A bevel gear is wanted for the robot's wrist-bend axis. It sits on the input of a strain-wave reducer and takes the drive from a pinion at 90°, one to one.

Datum is the point where the two axes cross. The reducer's input face is 31 mm from it: a 42 mm rim with six M3 threads, 5.4 deep, on a 35.5 circle. The pinion has 28 right-hand spiral teeth, module 2, 35° spiral, 20° pressure angle, 6 mm face width, and is finished like yours as a marked pair. Peak torque is 1.7 N m, speed up to 4,400 rpm, in an oil bath of VG 150. The round room is 85 mm across. Play should be small, as it shows at the tool. We need 1,200 each year.

One to one means 28 teeth here too, left-hand to suit the mate, on a 45° cone of 56 mm pitch diameter. The pitch line runs at π × 0.056 × 4,400 / 60 = 12.9 m/s, so surface and noise matter more than strength: 1.7 N m is only 66 N at the middle of the teeth. Hence 16MnCr5, turned, with milled spiral teeth, case-hardened to 59 HRC and lapped with the pinion.

A 42 mm recess, 3 deep, fits over the reducer's rim and centres the gear; six 3.4 mm holes take the screws. The front is dished behind the teeth, so the M3 heads lie inside the gear and the web under them is 5.3 mm. M3 × 10 screws then engage 4.7 of the 5.4 mm of thread. At 58.8 mm over the tips, the gear is well clear of its room.

The model, in CadQuery:

```python
"""A5 gear."""

import math
import cadquery as cq

CLEAR = {3: 3.4}


def polar(r, angle):
    return (r * math.cos(math.radians(angle)), r * math.sin(math.radians(angle)))


WAVE_INPUT_AT = 33.5
WAVE_INPUT = 42
WAVE_INPUT_RING = 35.5
A5_SEAT = 64.5
BEVEL_MODULE, BEVEL_FACE, BEVEL_PLAY, PRESSURE_ANGLE, SPIRAL_ANGLE = 2, 6, 0.16, 20, 35
ROOT_W, ROOT_ROUND = 1.5, 0.5  # least width of a gap, and height of its rounded root
LEFT = -1
A5_TEETH = 28
A5_GEAR_BACK = A5_SEAT - WAVE_INPUT_AT

# Face cone, back cone and dished front
r, step = A5_TEETH * BEVEL_MODULE / 2, BEVEL_MODULE * math.sqrt(0.5)
small = 1 - BEVEL_FACE / (r * math.sqrt(2))
tip_r, tip_z, heel_r, heel_z = r + step, r - step, r - 1.6 * step, r + 1.6 * step


def bevel_point(teeth, hand, z, share):
    """A point of the tooth gap at +x, in its section at z. share: 0 in the root, 1 where the root's round meets the flank, 2 past the tip; negative on the other flank."""
    c, angle, spiral = math.sqrt(0.5), math.radians(PRESSURE_ANGLE), math.radians(SPIRAL_ANGLE)
    cone = teeth * BEVEL_MODULE / 2 / c
    # as shares of the distance from the apex
    root, tip = -1.25 * BEVEL_MODULE / cone, 1.15 * BEVEL_MODULE / cone
    round_r = ROOT_ROUND * c / z * (1 + BEVEL_MODULE / cone)
    turn = min(abs(share), 1) * math.pi / 2
    rise = root + round_r * (1 - math.cos(turn)) + max(abs(share) - 1, 0) * (tip - root - round_r)
    reach = z / c / (1 - rise)
    roll = math.acos(min(math.cos(angle) / (1 + max(rise, root + round_r)), 1))
    half = (math.pi * BEVEL_MODULE + BEVEL_PLAY) / 4 / cone + math.tan(roll) - roll - math.tan(angle) + angle
    half = max(half, ROOT_W / 2 / math.cos(spiral) / reach / (1 + rise))  # at the small end the gap is relieved to the root's width
    twist = hand * math.tan(spiral) * math.log(reach * math.hypot(1, rise) / (cone - BEVEL_FACE / 2))
    return cq.Vector(*polar(reach * (1 + rise) * c, math.degrees((math.copysign(half * math.sin(turn), share) + twist) / c)), z)


def bevel_gap(teeth, hand, low, high):
    """The tooth gap at +x, lofted through sections from low to high."""
    sections = []
    for z in (low + (high - low) * k / 7 for k in range(8)):
        edges = [
            cq.Edge.makeSpline(
                [bevel_point(teeth, hand, z, start + span * k / 8) for k in range(9)],
                parameters=list(range(9)),
            )
            for start, span in ((-2, 1), (-1, 2), (1, 1))
        ]
        edges.append(cq.Edge.makeLine(edges[-1].endPoint(), edges[0].startPoint()))
        sections.append(cq.Wire.assembleEdges(edges))
    return cq.Solid.makeLoft(sections)


blank = (
    cq.Workplane("XZ")
    .polyline([
        (small * tip_r, small * tip_z),
        (tip_r, tip_z),
        (heel_r, heel_z),
        (heel_r, A5_GEAR_BACK + 3),
        (WAVE_INPUT / 2, A5_GEAR_BACK + 3),
        (WAVE_INPUT / 2, A5_GEAR_BACK),
        (12, A5_GEAR_BACK),
        (12, small * heel_z),
        (small * heel_r, small * heel_z),
        (small * tip_r - 0.3, small * tip_z),
    ])
    .close()
    .revolve(360, (0, 0, 0), (0, 1, 0))
)

gap = bevel_gap(A5_TEETH, LEFT, small * tip_z - 0.5, heel_z + 0.5)
gaps = (
    cq.Workplane("XY")
    .polarArray(0, 0, 360, A5_TEETH)
    .eachpoint(lambda location: gap.moved(location))
)

fixing_holes = (
    cq.Workplane("XY", origin=(0, 0, A5_GEAR_BACK - 6))
    .polarArray(WAVE_INPUT_RING / 2, 30, 360, 6)
    .circle(CLEAR[3] / 2)
    .extrude(6)
)

result = blank.cut(gaps).cut(fixing_holes)
```
